On the 12 mm journal of a ball screw, a locknut must clamp the inner rings of two bearings with about 3 kN. The nut is a 17 mm hexagon, and a spanner has to reach it; but the bearings lie behind a fixed cap with a 23 mm bore, whose outer face stands 6.7 mm beyond the bearing. This part passes the nut's force to the inner ring, which is 17.1 mm across, without touching the outer ring or the cap. It turns with the screw at up to 600 rpm in a greased, covered space. One goes into each of 300 machines a year.

Without a distance piece the nut would sit mostly inside the cap, where no spanner fits. A length of 8 mm brings it 1.3 mm clear of the cap's face.

The outside is 16.5 mm, so it bears only on the 17.1 mm inner ring and runs with 3.25 mm clearance all round in the cap's bore. The hole is 12.1 mm, an easy slip fit on the journal.

It is a plain ring turned from C45 bar, which gives the two square faces that the bearings need. Small 0.3 mm chamfers at the nut's end leave a face of 72 mm². At 3 kN that is 42 MPa, far below what the steel takes. Blackening keeps rust off without adding noticeable thickness.

The model, in CadQuery:

```python
"""Spacer."""

import cadquery as cq

FIXED_BEARING = (12, 28)
SPACER_D = 16.5
SPACER_L = 8

r, bore = SPACER_D / 2, FIXED_BEARING[0] / 2 + 0.05
spacer = (
    cq.Workplane("XY")
    .circle(r)
    .circle(bore)
    .extrude(SPACER_L)
    .faces(">Z")
    .chamfer(0.3)
)

result = spacer
```
